Design the moving half of a clamp that locks a 50 mm drone arm tube. Positions are (out, up) from the tube's axis.
- Hinge: a fixed tongue, 12 wide with a boss of 6.5 radius, has a 5.03 hole at (3, -38) for a 5 mm dowel. An M5 wave washer lies in a seat 10.2 across and 0.5 deep in one side of the tongue. The part opens about 92 degrees.
- A rubber liner is bonded inside: 27.5 outer radius, 16 wide, 75 degrees up and down.
- An over-centre lever, pivoted at (-24, 41), pulls inward on an upright face at 14 out, between heights 40 and 45.5. It has a roof at 50.5 and comes to rest on the part at height 30.
- A safety catch hooks under an edge at 37 out, height 26.
- Load: 3 kN pushing the clamp open, at axis height.
- Spray, grit, daily washing; 1600 a year.

The lever pulls at 83.5 above the hinge and the load pushes at 38, so the lever takes 3000 x 38/83.5 = 1.4 kN. The weakest place is the back at axis height, 8.5 thick and 28 wide, 45.5 below that pull: about 190 MPa. I mill the part from 7075-T6, which yields near 500.

The post that the lever pulls is 10 thick. Beside it a ledge at 30 stops the lever, and its outer end is the lip for the catch, 4 thick.

The hinge end is slotted 12.3 for the 12 tongue. The dowel is pressed into 4.98 holes in the two cheeks, so it turns in the tongue and needs no clip. The inner corners at the post and under the lip have 4.2 radii, so an 8 mm cutter can run round them. The profile is cut from two sides and anodised.

The part in FreeCAD (millimetres):

```python
"""Lock jaw."""

import math
import FreeCAD as App
import Part
from FreeCAD import Vector

DOWEL_HOLE = {2: 1.99, 3: 2.99, 5: 4.98}  # reamed under size where only its press fit keeps an ISO 2338 m6 dowel in
TUBE_D = 50
LOCK_W = 28
TONGUE_W = 12
FORK_GAP = 12.3
JAW_R = 36
JAW_PIVOT = (3, -38)
BOSS_R = 6.5
JAW_PIN_D = 5
CATCH_Y, CATCH_TOP, CATCH_SHELF, CATCH_R = 14, 47.5, 30, 2  # the hook bears 4.5 above the lever's pivot, 7 degrees past centre
LINER_R = 27.5
LIP_Y = 37
LIP_Z = 26


def polar(r, angle, about=(0, 0)):
    return about[0] + r * math.cos(math.radians(angle)), about[1] + r * math.sin(math.radians(angle))


def at_side(y, z):
    """A point on the lock's -x side."""
    return Vector(-LOCK_W / 2, y, z)


def outline(points):
    """A face through corners (y, z) or (y, z, radius)."""
    corners = []
    for i, p in enumerate(points):
        corner = at_side(*p[:2])
        if len(p) == 2:
            corners.append([corner])
            continue
        back = (at_side(*points[i - 1][:2]) - corner).normalize()
        ahead = (at_side(*points[(i + 1) % len(points)][:2]) - corner).normalize()
        half = back.getAngle(ahead) / 2
        reach = p[2] / math.tan(half)
        middle = corner + (back + ahead).normalize() * (p[2] / math.sin(half) - p[2])
        corners.append([corner + back * reach, middle, corner + ahead * reach])
    edges = []
    for i, corner in enumerate(corners):
        edges.append(Part.LineSegment(corners[i - 1][-1], corner[0]).toShape())
        if len(corner) == 3:
            edges.append(Part.Arc(*corner).toShape())
    return Part.Face(Part.Wire(edges))


def blend(shape, y, z, radius):
    """Rounds the edge along x nearest to (y, z)."""
    edge = min(shape.Edges, key=lambda e: e.CenterOfMass.distanceToPoint(Vector(0, y, z)))
    return shape.makeFillet(radius, [edge])


def sector(inner, outer, start, end):
    """Part of a ring, between two angles."""
    middle = (start + end) / 2
    a, b, c = [at_side(*polar(outer, angle)) for angle in (start, middle, end)]
    d, e, f = [at_side(*polar(inner, angle)) for angle in (end, middle, start)]
    return Part.Face(Part.Wire([
        Part.Arc(a, b, c).toShape(),
        Part.LineSegment(c, d).toShape(),
        Part.Arc(d, e, f).toShape(),
        Part.LineSegment(f, a).toShape(),
    ]))


LOCK_BOTTOM = JAW_PIVOT[1] - BOSS_R
FORK_MID = FORK_GAP / 2 - TONGUE_W / 2 - 0.1  # the wave washer lies in its seat on the +x side of the tongue
FORK_FLOOR, CUTTER_R = BOSS_R + 1, 4.2
ALONG = Vector(1, 0, 0)


def fork(shape, pivot):
    """The slot for the fixed tongue, and the dowel's holes."""
    slot = Part.makeBox(FORK_GAP, 20 + FORK_FLOOR, 40, Vector(FORK_MID - FORK_GAP / 2, pivot[0] - 20, pivot[1] - 20))
    hole = Part.makeCylinder(DOWEL_HOLE[JAW_PIN_D] / 2, LOCK_W, at_side(*pivot), ALONG)
    return shape.cut(slot).cut(hole)


ring = sector(TUBE_D / 2 - 1, JAW_R, -50, 50).extrude(ALONG * LOCK_W)
body = outline([(4, 0), (4, CATCH_TOP, CATCH_R), (CATCH_Y, CATCH_TOP, CATCH_R), (CATCH_Y, CATCH_SHELF, CUTTER_R), (LIP_Y, CATCH_SHELF, 2), (LIP_Y, LIP_Z), (24, LIP_Z),
                (24, 12), (32, -12), (16, LOCK_BOTTOM, 3), (JAW_PIVOT[0], LOCK_BOTTOM), polar(BOSS_R, 125, JAW_PIVOT), polar(TUBE_D / 2 - 1, -66)]).extrude(ALONG * LOCK_W)
boss = Part.makeCylinder(BOSS_R, LOCK_W, at_side(*JAW_PIVOT), ALONG)
liner = Part.makeCylinder(LINER_R, LOCK_W, at_side(0, 0), ALONG)

jaw = body.fuse(ring).fuse(boss).cut(liner).removeSplitter()
jaw = blend(jaw, math.sqrt(JAW_R ** 2 - LIP_Z ** 2), LIP_Z, CUTTER_R)
jaw = blend(jaw, 25.2, -25.7, 6)

result = fork(jaw, JAW_PIVOT).removeSplitter()
Part.show(result)
```
